Each forearm of a tabletop fighting robot is a bare servo, and a plate on either face, the same for both, makes its hand. Taking the elbow shaft as datum and measuring along the case, the face lies 19 mm from the servo's middle plane, has M2 threads 7 to either side of its centre line at 21 and 28 and one on the line at 28, and ends at 30.5; the elbow's fork turns over the face within 10.5 of the shaft. The hand should look like one with fingers and reach 60 to 75 from the shaft; it pushes or carries 50 g without gripping, its tip may have to bear the robot's whole 17 N square to the plate, and the robot often falls on it. Yearly need: 2,000.

Falls decide this piece, not the 50 g. I use 2 mm sheet of 6061-T6, which yields at about 276 MPa against 193 for the softer 5052-H32. Such hard sheet cracks in a tight bend, so the single bend at the knuckles has an inside radius of 6, three thicknesses.

The tip is 66.6 from the shaft. The weakest section is the row of three holes at 28, where 13.8 mm of the 21 mm width remains. At 17 N it sees 17 x 38.6 / (13.8 x 2² / 6) = 71 MPa. It yields at about 66 N on the tip when the plate is pulled away from the case, some four times the robot's weight. A hard fall can exceed that and bend it, and I accept this for a plain plate that is easily changed.

Two fingers of 7.5 with a gap of 6 lean 22 degrees toward the middle plane. The root starts at 13, clear of the fork. Laser cutting gives the outline and five 2.4 holes.

The model, in FreeCAD:

```python
"""Hand plate. Lies on a servo's face; its two fingers bend toward the servo's middle plane."""

import FreeCAD as App
import Part
from FreeCAD import Vector

THICK = 2  # the hands take knocks
CORNER = 1.5
M2_HOLE = 2.4
PITCH = 7  # of the grid of holes in the servo's faces
FACE = 19  # middle plane to either mounting face
GRID = 21  # shaft to the middle of the grid of holes
THREE_SCREWS = [(GRID, PITCH), (GRID, -PITCH), (GRID + PITCH, 0)]
REAR_SCREWS = [(GRID + PITCH, PITCH), (GRID + PITCH, -PITCH)]
YOKE_W = 21
HAND_ROOT, KNUCKLE, FINGER_L, FINGER_W, FINGER_ROOT, FINGER_BEND = 13, 36, 33, 7.5, 10, 22
HAND_RADIUS = 3 * THICK  # the hands are of hard sheet


def bent_section(points, t, inner):
    """Section of a bent sheet, from the corners of its outer face, which turn left."""
    outer = inner + t
    normals = [Vector(0, -1, 0).cross((b - a).normalize()) for a, b in zip(points, points[1:])]
    sides = []
    for radius in (outer, outer - t):
        side = []
        here = points[0] + normals[0] * (outer - radius)
        for corner, m, n in zip(points[1:], normals, normals[1:]):
            centre = corner + (m + n) * (outer / (1 + m.dot(n)))
            start, middle, end = [centre - v * radius for v in (m, (m + n).normalize(), n)]
            side.append(Part.LineSegment(here, start).toShape())
            side.append(Part.Arc(start, middle, end).toShape())
            here = end
        side.append(Part.LineSegment(here, points[-1] + normals[-1] * (outer - radius)).toShape())
        sides.append(side)
    first, last = [Part.LineSegment(points[end], points[end] + normals[end] * t).toShape() for end in (0, -1)]
    return Part.Face(Part.Wire(sides[0] + [last] + sides[1][::-1] + [first]))


def corners(part, where, t):
    """The edges across the sheet's thickness whose middle passes the test."""
    return [e for e in part.Edges
            if isinstance(e.Curve, Part.Line) and abs(e.Length - t) < 0.01 and where(e.CenterOfMass)]


outside = FACE + THICK
fingers = App.Placement(Vector(KNUCKLE, 0, outside), App.Rotation(Vector(0, 1, 0), FINGER_BEND))
to_fingers = fingers.inverse()
tip = fingers.multVec(Vector(FINGER_L, 0, 0))
gap = YOKE_W - 2 * FINGER_W

section = bent_section([tip, Vector(KNUCKLE, 0, outside), Vector(HAND_ROOT, 0, outside)], THICK, HAND_RADIUS)
hand = section.extrude(Vector(0, YOKE_W, 0))
hand.translate(Vector(0, -YOKE_W / 2, 0))

# the gap between the fingers
slot = Part.makeBox(FINGER_L, gap, 3 * THICK, Vector(FINGER_ROOT, -gap / 2, -2 * THICK))
hand = hand.cut(slot.transformed(fingers.toMatrix()))

# fingertips
hand = hand.makeFillet(2 * CORNER, corners(hand, lambda p: to_fingers.multVec(p).x > FINGER_L - 0.1, THICK))

# corners of the plate's root and of the gap's end
hand = hand.makeFillet(CORNER, corners(
    hand,
    lambda p: p.x < HAND_ROOT + 0.1 or abs(to_fingers.multVec(p).x - FINGER_ROOT) < 0.1,
    THICK))

for x, y in THREE_SCREWS + REAR_SCREWS:
    hand = hand.cut(Part.makeCylinder(M2_HOLE / 2, 3 * THICK, Vector(x, y, outside - 2 * THICK)))

result = hand
Part.show(result)
```
